A sensor mast stands on the roof of a pallet truck, and this part fastens it there. Measure from the mast's axis, x towards the rear. The mast is a 76 x 3 mm steel tube, braced by three 6 mm gussets that reach 42 mm out from it, one to the rear and one to each side. The roof has M8 threads at (-53, ±75) and (53, ±88). Cables rise from the roof into the tube within 34 mm of the axis. Body covers leave room from x -68 to 83 and y -106 to 106. Someone shoving the screen on the mast brings 246 N m, in any direction. The mast must come off for transport, and 150 are needed a year.

The room on the roof allows a wide foot, which keeps the screw forces low. I use a flat S355 plate of 144 x 210 mm, laser-cut, with 9 mm holes for the four M8 screws. A shove forwards tips it over its front edge and pulls about 1.0 kN on each rear screw.

There is no gusset at the front, so the plate itself has to carry the front screws, 54 mm out from the tube. A shove rearwards puts 0.9 kN on each. At 8 mm thick, and counting 100 mm of width, the plate sees about 45 MPa.

The middle hole is 72 mm, 1 mm larger all round than the tube's bore. The cables pass freely and the tube's wall still stands on the plate for its weld. Nothing else is screwed to the plate or passes through it, so it has no other holes.

CAD program (CadQuery, mm):

```python
"""Mast foot."""

import cadquery as cq

SIDES = (-1, 1)  # towards -y and +y
CLEAR = {3: 3.4, 4: 4.5, 5: 5.5, 6: 6.6, 8: 9, 10: 11, 12: 13.5}  # ISO 273, medium
MAST_D = 76
MAST_T = 3
FOOT_T = 8
FOOT_X = (-64, 80)
FOOT_HALF = 105
FOOT_SCREWS = [(x, s * y) for x, y in ((-53, 75), (53, 88)) for s in SIDES]


result = (
    cq.Workplane("XY")
    .moveTo(sum(FOOT_X) / 2, 0)
    .rect(FOOT_X[1] - FOOT_X[0], 2 * FOOT_HALF)
    .extrude(FOOT_T)
    .edges("|Z")
    .fillet(2)
    .faces(">Z")
    .workplane(origin=(0, 0, FOOT_T))
    .hole(MAST_D - 2 * MAST_T + 2)
    .pushPoints(FOOT_SCREWS)
    .hole(CLEAR[8])
)
```
